Fitters need to see at a glance when a robot's turret stands at zero. The fixed base below has a notch in its front edge; please design the mark that goes on the turret.

Datum is the turning axis, with 0° straight ahead. The turret's flange has a flat top that ends at radius 375, and the turret's wall stands at radius 330 or less. Three M8 threads, 18 mm deep, are ready at radius 360, at -25°, -3° and 19°. The wall leans out over them higher up, so nothing should stand tall. The turret is cream. The mark carries no load but will be stepped on and wiped down. One per robot, 200 robots a year.

The mark has to follow the rim and show one exact angle. So it is a curved strip on radius 360, 28 mm wide, which fills radius 346 to 374 and stays on the flat. It spans 50° between the centres of its round ends and covers all three threads.

A small round notch, cut from a 4 mm radius, sits in the outer edge at 0°, where it can be lined up with the notch in the base.

Laser cutting makes outline and notch in one pass from S235 plate, so the notch is true to the blank. The strip is 10 mm thick: an M8 countersunk head is about 5 mm deep and leaves 5 mm of steel under it. With the heads sunk, no screw catches a boot or a cloth. The strip's own upper edge stands 10 mm above the flange, and left square from the laser it would snag a cloth or cut the hand that wipes it. So outline and notch have a 0.5 mm chamfer on both faces, cut before painting. Black paint sets the strip off from the cream turret.

The part in FreeCAD (millimetres):

```python
"""Zero strip. Its notch stands over the base's when axis 1 is at zero."""

import math

import FreeCAD as App
import Part
from FreeCAD import Vector

CLEARANCE = {3: 3.4, 4: 4.5, 5: 5.5, 6: 6.6, 8: 9, 10: 11, 12: 13.5, 16: 17.5, 20: 22}


def polar(r, angle, z=0):
    a = math.radians(angle)
    return Vector(r * math.cos(a), r * math.sin(a), z)


def cut_solid(at, thread, depth):
    """A machined round feature. Its place lies at the mouth, with Z out of the metal."""
    r = CLEARANCE[thread] / 2
    mouth = round(2.24 * thread, 2) / 2
    sink = mouth - r
    hole = Part.makeCylinder(r, depth - sink, at - Vector(0, 0, depth))
    seat = Part.makeCone(r, mouth, sink, at - Vector(0, 0, sink))
    return hole.fuse(seat)


STRIP_R = 360
STRIP_T = 10
STRIP_SCREWS = [polar(STRIP_R, a, STRIP_T) for a in (-25, -3, 19)]
STRIP_EDGE = 0.5  # chamfer round outline and notch, for the hand and cloth that wipe it
STRIP_CUTS = [cut_solid(at, 8, STRIP_T) for at in STRIP_SCREWS]

start, end = -28, 22
middle = (start + end) / 2
half = 28 / 2
inner, outer = STRIP_R - half, STRIP_R + half

outline = Part.Wire([
    Part.Arc(polar(outer, start), polar(outer, middle), polar(outer, end)).toShape(),
    Part.Arc(polar(outer, end), polar(STRIP_R, end) + polar(half, end + 90), polar(inner, end)).toShape(),
    Part.Arc(polar(inner, end), polar(inner, middle), polar(inner, start)).toShape(),
    Part.Arc(polar(inner, start), polar(STRIP_R, start) + polar(half, start - 90), polar(outer, start)).toShape(),
])
strip = Part.Face(outline).extrude(Vector(0, 0, STRIP_T))
strip = strip.cut(Part.makeCylinder(4, STRIP_T, Vector(STRIP_R + 15, 0, 0)))
strip = strip.makeChamfer(STRIP_EDGE, [e for e in strip.Edges if e.BoundBox.ZLength < 0.1])
for cut in STRIP_CUTS:
    strip = strip.cut(cut)

result = strip
Part.show(result)
```
